- Job: frame a mower's floating stop key, guide it and keep it from jumping out.
- Datum: the centre of the floor of the well in the cover; sizes in mm.
- Well: 104.6 x 64.6 at its floor, corners 6.3. Holes for 2.9 screws from below at 47 either side, on the long axis. A drain leaves at the middle of the rear long side.
- Key: 86 x 48 at its rim, corners 5, narrowing upward by 3 degrees. The rim rests 8 above the floor and goes down 4.5; the key's top is at 19.
- Lips on the key's long sides: 62 wide, 3 deep, 2 thick, on the rim's plane.
- Two springs push the key up with 7 N in all. A hard press goes into the cover, not into this piece.
- In full view, in sun and rain. The key must never jam, even when pressed at one end.
- Yearly need: 40,000.

The loads are small, but this is a visible piece with several guiding faces. I mould it in ABS and paint it, which also shields the ABS from the sun.

It is a hollow frame 104 x 64 mm and 15.5 mm high, with 2 mm walls and a 2.5 mm top. The opening is 87.2 x 49.2 mm, 0.6 mm clear of the key's rim all round. Ribs inside come closer, to 0.3 mm on all four sides. They touch the rim along narrow lines only, so the key can tilt and dirt has little to wedge against.

Four more ribs end 10 mm above the floor, exactly where the tops of the key's lips rest. They take the springs' 7 N. Two bosses receive the screws from below, so none shows. An opening 8 mm wide and 2 mm high at the rear foot lets water out into the drain. The front edge has a shallow notch.

The part in CadQuery (millimetres):

```python
"""Stop bezel."""

import math
import cadquery as cq

WALL = 2.5
SMALL_COVE = 1
STOP_SIZE = (86, 48)
BEZEL_SIZE, BEZEL_TOP, STOP_FLOOR = (104, 64), 202.5, 187
BEZEL_NOTCH = (26, 1.2)  # wide, deep
STOP_BASE = 195
STOP_LIP = (62, 3, 2)
STOP_PLAY = 0.3
BEZEL_SCREWS = [(-47, 0), (47, 0)]
SMALL = (2.9, 2.3, 3.3, 6.2)


def tan(degrees):
    return math.tan(math.radians(degrees))


def prism(wide, long, radius, z0, z1, draft=1.0):
    """An oblong at height z0, lofted to z1; it narrows that way by the draft."""
    by = abs(z1 - z0) * tan(draft)
    foot = cq.Sketch().rect(wide, long)
    head = cq.Sketch().rect(wide - 2 * by, long - 2 * by)
    if radius:
        foot = foot.vertices().fillet(radius)
        head = head.vertices().fillet(radius - by)
    return (
        cq.Workplane("XY", origin=(0, 0, z0))
        .placeSketch(foot, head.moved(cq.Location((0, 0, z1 - z0))))
        .loft(ruled=True)
    )


def grid(dx, dy):
    return cq.Workplane("XY").rarray(dx, dy, 2, 2)


def placed(points, shape):
    """The shape, repeated at each of the points."""
    return points.eachpoint(lambda loc: shape.moved(loc))


BEZEL_DRAIN = (8, 2)  # wide, high

high, (x, y) = BEZEL_TOP - STOP_FLOOR, (size / 2 + STOP_PLAY for size in STOP_SIZE)

bezel = prism(*BEZEL_SIZE, 6, 0, high).faces(">Z").edges().chamfer(1.2)

notch = prism(BEZEL_NOTCH[0], 8, 3, high - BEZEL_NOTCH[1], high + 1, -35)
bezel = bezel.cut(notch.translate((0, -BEZEL_SIZE[1] / 2, 0)))

# A drafted hollow with a radius round its floor
hollow = (
    prism(BEZEL_SIZE[0] - 4, BEZEL_SIZE[1] - 4, 4, 0, high - WALL)
    .faces(">Z")
    .edges()
    .fillet(SMALL_COVE)
)
bezel = bezel.cut(hollow)

# Screw bosses, sized at their tips
root = high - 1
boss = cq.Solid.makeCone(SMALL[3] / 2, SMALL[3] / 2 + root * tan(0.6), root)
bezel = bezel.union(placed(cq.Workplane("XY").pushPoints(BEZEL_SCREWS), boss))

# Drafted holes for thread-forming screws; they have their size half way down
deep = high - WALL
spread = deep / 2 * tan(0.6)
pilot = cq.Solid.makeCone(SMALL[1] / 2 + spread, SMALL[1] / 2 - spread, deep)
bezel = bezel.cut(placed(cq.Workplane("XY").pushPoints(BEZEL_SCREWS), pilot))

# these ribs guide the key's rim
rib = prism(7.5, 1.6, 0, high - WALL, 1, 0.5).val()
bezel = bezel.union(placed(grid(2 * x + 7.5, 28), rib))
rib = prism(1.6, 6.5, 0, high - WALL, 1, 0.5).val()
bezel = bezel.union(placed(grid(STOP_LIP[0] + 8, 2 * y + 6.5), rib))

# and its lips come up against these
rib = prism(2, 6, 0, high - 1, STOP_BASE + STOP_LIP[2] - STOP_FLOOR, 0.5).val()
bezel = bezel.union(placed(grid(STOP_LIP[0] - 6, 2 * y + 7), rib))

window = (
    cq.Workplane("XY", origin=(0, 0, high - WALL))
    .rect(STOP_SIZE[0] + 4 * STOP_PLAY, STOP_SIZE[1] + 4 * STOP_PLAY)
    .extrude(WALL + 1)
    .edges("|Z")
    .fillet(5 + 2 * STOP_PLAY)
)
bezel = bezel.cut(window)

drain = prism(BEZEL_DRAIN[0], 8, 0, 0, BEZEL_DRAIN[1], 3)
bezel = bezel.cut(drain.translate((0, BEZEL_SIZE[1] / 2, 0)))

result = bezel
```
